This wheel turns the rotor of a toy quadcopter and passes the rotor's lift to a bearing. Datum: the wheel's underside, z = 0, on the rotor axis, z up.
- Pinion: nylon, 9 teeth, module 0.4, 20°, shift +0.4, full tooth thickness; tip 4.64 mm, root 2.8 mm. Its axis is 13.8 mm away and it spans z = −0.5 to 3.5.
- Shaft: enters from below; knurl 2.2 mm across, z = 0 to 3.6, with a 3.2 mm head under z = 0.
- Bronze bush above: flat face 4.6 mm across at z = 4.15, bore 2.04 mm. In flight the wheel rises and runs against it.
- Housing: free radius 12.6 mm.

The ratio is 6.67. The wheel carries up to 10.8 mN·m and 0.69 N of lift, at up to 6,200 rpm. Allow 0.15 mm of backlash. Every gram counts. Make 400,000 a year.

A ratio of 6.67 on 9 teeth means 60 teeth. With shift −0.4 to match the pinion, the tip diameter is 24.4 mm, which leaves 0.4 mm to the housing. All the backlash is taken from these teeth, so the pinion keeps its full thickness.

Acetal runs dry on nylon and on bronze, and hardly swells in damp air, so the mesh keeps its 0.2 mm tip clearance. It is moulded with all the teeth in one mould half, so that they run true.

The face is 2.5 mm wide, but only the rim needs that. Inside it the web is 1.0 mm thick with five 6 mm windows, which saves mass. The rim under the teeth is also about 1 mm, so it cools evenly.

The hub, 4.6 mm across and 3.9 mm long, ends 0.25 mm below the bush and serves as the thrust face. Its 2.14 mm bore grips the knurl, with a chamfer below to start the shaft.

CAD program (FreeCAD, mm):

```python
"""Main gear."""

import math
import FreeCAD as App
import Part
from FreeCAD import Vector

DRAFT = 0.7  # degrees, on the hub
GRIP = 0.06
LEAD_IN = 0.3  # chamfer at the mouth of a bore
MODULE = 0.4
GEAR_TEETH = 60
SHIFT = 0.4
BACKLASH = 0.15
PRESSURE_ANGLE, ADDENDUM, DEDENDUM = 20, 0.9, 1.4
GEAR_W = 2.5
GEAR_RIM_R = 10.3
GEAR_WEB = 1.0
GEAR_HUB_D = 4.6
GEAR_HUB_L = 3.9
GEAR_WINDOW_D, GEAR_WINDOW_R, GEAR_WINDOWS = 6, 6.5, 5
KNURL_D = 2.2


def tan(degrees):
    return math.tan(math.radians(degrees))


def post(x, y, root, tip, d, draft=DRAFT):
    """A round post, or the pin that cores a well: d across at its tip and wider toward its root."""
    height = abs(tip - root)
    return Part.makeCone(d / 2 + height * tan(draft), d / 2, height, Vector(x, y, root), Vector(0, 0, tip - root))


def teeth(count, shift, backlash):
    """An involute wheel with a tooth on +x."""
    pitch_r = MODULE * count / 2
    base_r = pitch_r * math.cos(math.radians(PRESSURE_ANGLE))
    tip_r = pitch_r + MODULE * (ADDENDUM + shift)
    root_r = pitch_r - MODULE * (DEDENDUM - shift)
    thickness = MODULE * (math.pi / 2 + 2 * shift * tan(PRESSURE_ANGLE)) - backlash

    def involute(r):
        angle = math.acos(min(base_r / r, 1))
        return math.tan(angle) - angle

    def point(r, tooth, side):
        angle = 2 * math.pi * tooth / count + side * (thickness / (2 * pitch_r) + involute(pitch_r) - involute(r))
        return Vector(r * math.cos(angle), r * math.sin(angle), 0)

    def spline(points):
        curve = Part.BSplineCurve()
        curve.interpolate(points)
        return curve.toShape()

    radii = [root_r + (tip_r - root_r) * k / 5 for k in range(6)]
    edges = []
    for tooth in range(count):
        edges += [
            spline([point(r, tooth, -1) for r in radii]),
            Part.LineSegment(point(tip_r, tooth, -1), point(tip_r, tooth, 1)).toShape(),
            spline([point(r, tooth, 1) for r in radii[::-1]]),
            Part.LineSegment(point(root_r, tooth, 1), point(root_r, tooth + 1, -1)).toShape(),
        ]
    return Part.Face(Part.Wire(edges))


gear = teeth(GEAR_TEETH, -SHIFT, BACKLASH).extrude(Vector(0, 0, GEAR_W))
gear = gear.cut(post(0, 0, GEAR_W + 1, GEAR_WEB, 2 * GEAR_RIM_R, 2))
gear = gear.fuse(post(0, 0, 0, GEAR_HUB_L, GEAR_HUB_D)).removeSplitter()

for i in range(GEAR_WINDOWS):
    angle = 2 * math.pi * i / GEAR_WINDOWS
    center = Vector(GEAR_WINDOW_R * math.cos(angle), GEAR_WINDOW_R * math.sin(angle), 0)
    gear = gear.cut(Part.makeCylinder(GEAR_WINDOW_D / 2, GEAR_W, center))

sink_r = KNURL_D / 2 + LEAD_IN
gear = gear.cut(Part.makeCylinder((KNURL_D - GRIP) / 2, GEAR_HUB_L + 1))
gear = gear.cut(Part.makeCone(sink_r, 0, sink_r / tan(82 / 2)))

result = gear
Part.show(result)
```
